A spraying drone's arms are aluminium tubes, held at their roots between two flat plates. Two identical pieces, one above and one below, grip each tube. Design that piece.

- Tube: 38 mm outside, 1.5 mm wall, its axis midway between the plates, whose inner faces are 42 mm apart.
- Datum: the tube's axis, at the middle of the grip; x runs along the tube.
- Both plates have holes for M4 bolts at x = ±14, y = ±23.5. At x = 0, y = ±23.5, two more bolts hold the arm to the lower plate during assembly.
- A 4 mm dowel at (0, 0) passes into the tube and fixes its angle.
- A cable plug that begins 22.5 mm inward of the datum must stay free to handle.
- Worst load: 144 N upward, 626 mm out along the tube, or 90 N m.
- Drifting spray may reach it. 4,000 a year.

The piece has the same section all along the tube, so it is sawn from an aluminium 6061 extrusion; 4,000 a year justify a die of its own. Only the holes are left to make.

The section is 55 mm wide, with a half bore for the 38 mm tube. It stops 0.3 mm short of the tube's axis. A pair therefore has a 0.6 mm gap, and the bolts that draw the plates together squeeze the tube instead of closing metal on metal. Over the tube 2 mm of metal remains, backed by the plate.

The length of 44 mm uses nearly all the room before the cable plug, because a longer grip lowers the edge pressure from the 90 N m. Six 4.5 mm holes take the bolts, with 2.25 mm of metal between hole and bore at the narrowest. The 4 mm dowel hole is reamed, since it sets the rotor upright. The die rounds the edges along the tube by 0.5 mm; those at the sawn ends and the holes are only deburred.

The model, in OpenSCAD:

```openscad
// Root clamp.

$fn = 96;

TUBE_D = 38;
DOWEL_D = 4;  // a dowel in each round joint of an arm keeps its rotor upright
DOWEL_L = 6;
PLATE_GAP = 42;
CLAMP_L = 44;
CLAMP_W = 55;
CLAMP_SPLIT = 0.3;
CLAMP_BOLT_D = 4.5;
CLAMP_BOLT_Y = 23.5;
CLAMP_BOLTS = [for (x = [-14, 14], side = [1, -1]) [x, side * CLAMP_BOLT_Y]];  // through both plates
CLAMP_TIES = [for (side = [1, -1]) [0, side * CLAMP_BOLT_Y]];  // hold the arm on the lower plate before the upper one goes on
EDGE_R = 0.5;
eps = 0.2;

module root_clamp_section() {
    offset(r = EDGE_R) offset(delta = -EDGE_R)
        difference() {
            translate([-CLAMP_W / 2, CLAMP_SPLIT])
                square([CLAMP_W, PLATE_GAP / 2 - CLAMP_SPLIT]);
            circle(d = TUBE_D);
        }
}

module root_clamp_holes() {
    for (at = concat(CLAMP_BOLTS, CLAMP_TIES))
        translate([at[0], at[1], -1])
            cylinder(d = CLAMP_BOLT_D, h = PLATE_GAP / 2 + 1 + eps);

    // From above, through the wall on the arm's axis
    translate([0, 0, PLATE_GAP / 2 - DOWEL_L])
        cylinder(d = DOWEL_D, h = DOWEL_L + eps);
}

difference() {
    rotate([90, 0, 90])
        linear_extrude(CLAMP_L, center = true)
            root_clamp_section();
    root_clamp_holes();
}
```
